The piston of a foot-pumped lift runs in a honed 30 mm bore, over a stroke of 211 mm and at up to 225 bar of mineral oil from below. It goes on the end of a 25 mm ram, which has a 14 mm register 6 mm deep and an M12 thread behind it. At the bottom it lands on a flat steel floor and carries the lowered table, up to 16 kN; oil enters through a 12 mm port in that floor, 10 mm off the axis, and has to lift it from there. At the top it stops against a flat face round the ram. We make 1,000 lifts a year.

It slides on steel under oil and is loaded in compression, which suits ductile iron, turned in one piece with its stud. A 5 mm pilot of 13.97 mm centres it in the ram's register, and the M12 stud only holds it there: the oil's 15.9 kN goes straight into the ram's end face.

The body is 30 mm long, as long as the bore is wide, and 29.92 mm in diameter. That leaves 0.04 mm all round, or 0.08 mm on one side when the piston lies against the other. The seal is a polyurethane ring of 90 Shore A, which doesn't squeeze out through that at 225 bar; a common nitrile ring of 70 Shore would, and mustn't be fitted instead. The groove is 2.4 mm deep and squeezes a 3 mm ring by a fifth.

A flat end would seal off the port when landed. A recess 23 mm wide and 1 mm deep, with a 2 mm chamfer outside, lets oil spread underneath. The ring left between them takes 16 kN at about 170 MPa, since the port cuts away part of its seat. Two 4 mm holes in the recess fit a pin spanner.

The model, in CadQuery:

```python
"""Piston. Its pilot centres it on the ram."""

import cadquery as cq

SIDES = (-1, 1)
BORE_D = 30
PISTON_L, STUD_M, STUD_L, PILOT, PISTON_RING_AT, PISTON_NOSE, PISTON_SPANNER = 30, 12, 21, (14, 5), 8, 2, (4, 16)
PISTON_RECESS = (23, 1)
GROOVES = {1.5: (1.15, 2), 2.5: (2, 3.1), 3: (2.4, 4)}  # O-ring cord: depth and width of its groove


def rod(d, z0, z1):
    """A round from z0 to z1."""
    return cq.Workplane("XY", origin=(0, 0, z0)).circle(d / 2).extrude(z1 - z0)


def make_ring(inner, outer, z, width):
    return cq.Workplane("XY", origin=(0, 0, z)).circle(outer / 2).circle(inner / 2).extrude(width)


def ring_groove(sealed_d, cord, z):
    """An O-ring groove about z, against a bore of sealed_d."""
    depth, width = GROOVES[cord]
    return make_ring(sealed_d - 2 * depth, sealed_d + 1, z - width / 2, width)


body = (
    rod(BORE_D - 0.08, 0, PISTON_L)
    .faces(">Z").edges().chamfer(0.5)
    .faces("<Z").edges().chamfer(PISTON_NOSE)
)
pilot = rod(PILOT[0] - 0.03, PISTON_L, PISTON_L + PILOT[1]).faces(">Z").edges().chamfer(0.5)
stud = rod(STUD_M, PISTON_L, PISTON_L + STUD_L).faces(">Z").edges().chamfer(1.2)

spanner_holes = (
    cq.Workplane("XY")
    .pushPoints([(0, s * PISTON_SPANNER[1] / 2) for s in SIDES])
    .circle(PISTON_SPANNER[0] / 2)
    .extrude(5)
)

result = (
    body.union(pilot)
    .union(stud)
    .cut(rod(PISTON_RECESS[0], 0, PISTON_RECESS[1]))  # recess and nose let oil under the bottomed piston
    .cut(make_ring(STUD_M - 2.6, STUD_M + 0.5, PISTON_L + PILOT[1], 4))
    .cut(ring_groove(BORE_D, 3, PISTON_RING_AT))
    .cut(spanner_holes)
)
```
